This button keeps a prosthetic hand from being pulled off its wrist lock until it is pressed. It slides in the end of a stainless axle, behind a side plate that moves with the hand. All distances are from the axle's centre, along it.

- The axle's bore is reamed to 4.0 mm from its end face, at 11.4, down to 3.6.
- A spring of 2.8 mm outside diameter stands on a floor at 3.0. It is 7 mm long at rest and pushes with 4.7 to 8.7 N.
- The plate's inner face lies at 13.4 and its outer face at 15.68. Inside it has a round seat, 5.9 mm across and 1.4 deep. From there a slot 4.2 mm wide runs through and 2.9 mm sideways.
- At rest the button must bar the plate from sliding along the slot. Pressed, it must free it, and still be felt by a finger.
- The plate can load it sideways with 415 N.
- 400 a year.

At rest something wider than the slot has to fill the plate's round seat, and a press has to sink it below the plate. A collar does both. It is 5.7 mm across and reaches from 13.1 to 14.8, the seat's floor. Its underside meets the axle's end after 1.7 mm, when its top is 0.3 mm clear of the plate.

The stem beyond it is 4.0 mm, to slide in the slot. It stands 2.2 mm proud at rest and still 0.5 when pressed. The shank runs in the bore with 0.04 of play and ends at 5.5, so that pressed it stops short of the reamed depth. A 3 mm pocket, 4.5 deep, holds the spring straight.

I turn it from nickel silver, which doesn't gall in a stainless bore or rust under a finger. The side load's 415 x 3.1 = 1,290 N mm at the axle's mouth falls to about 980 at the pocket's end, or 240 MPa, so the rod must be hard-drawn.

CAD program (build123d, mm):

```python
"""Wrist button."""

from build123d import *

PLAY = 0.04  # running fits, taken off the shaft
LEAD_IN = 0.3
AXLE_HALF = 11.4
YOKE_HALF = 13.4
BUTTON_D, BUTTON_TRAVEL, BUTTON_PROUD, BUTTON_FOOT = 4, 1.7, 0.5, 5.5
CATCH_D = 5.7
CATCH_DEPTH = 1.4
CATCH_FLOOR = 3
CATCH_FITTED = 7
CATCH_POCKET = 3
SIDE_PLATE_T = 2.28


def outline(corners, plane):
    """A polygon; a third number rounds its corner."""
    with BuildSketch(plane) as sketch:
        Polygon(*[corner[:2] for corner in corners], align=None)
        for u, v, radius in (corner for corner in corners if len(corner) > 2):
            fillet(sketch.vertices().sort_by_distance((u, v, 0))[0], radius)
    return sketch.sketch


def rod(start, along, d, length, mode=Mode.ADD):
    with Locations(Plane(start, z_dir=along)):
        Cylinder(d / 2, length, align=(Align.CENTER, Align.CENTER, Align.MIN), mode=mode)


def hole(mouth, along, d, depth, sink=0.0):
    """A hole from its mouth, with a 90 degree countersink of diameter sink."""
    rod(mouth, along, d, depth, Mode.SUBTRACT)
    if sink:
        with Locations(Plane(mouth, z_dir=along)):
            Cone(sink / 2, d / 4, sink / 2 - d / 4, align=(Align.CENTER, Align.CENTER, Align.MIN), mode=Mode.SUBTRACT)


def turned(profile, axis=Axis.Z, mode=Mode.ADD):
    """A profile of (radius, place along the axis), revolved."""
    corners = profile if axis == Axis.Z else [(along, r) for r, along in profile]
    revolve(outline(corners, Plane.XZ), axis, mode=mode)


BUTTON_R = (BUTTON_D - PLAY) / 2
CATCH_IN = AXLE_HALF + BUTTON_TRAVEL
CATCH_OUT = YOKE_HALF + CATCH_DEPTH
BUTTON_TOP = YOKE_HALF + SIDE_PLATE_T + BUTTON_PROUD + BUTTON_TRAVEL
BUTTON = [(0, BUTTON_FOOT), (BUTTON_R - LEAD_IN / 2, BUTTON_FOOT), (BUTTON_R, BUTTON_FOOT + LEAD_IN), (BUTTON_R, CATCH_IN), (CATCH_D / 2, CATCH_IN), (CATCH_D / 2, CATCH_OUT - LEAD_IN),
          (CATCH_D / 2 - LEAD_IN, CATCH_OUT), (BUTTON_D / 2, CATCH_OUT), (BUTTON_D / 2, BUTTON_TOP - LEAD_IN), (BUTTON_D / 2 - LEAD_IN, BUTTON_TOP), (0, BUTTON_TOP)]

with BuildPart() as button:
    turned(BUTTON)
    hole((0, 0, CATCH_FLOOR), (0, 0, 1), CATCH_POCKET, CATCH_FITTED)

result = button.part
```
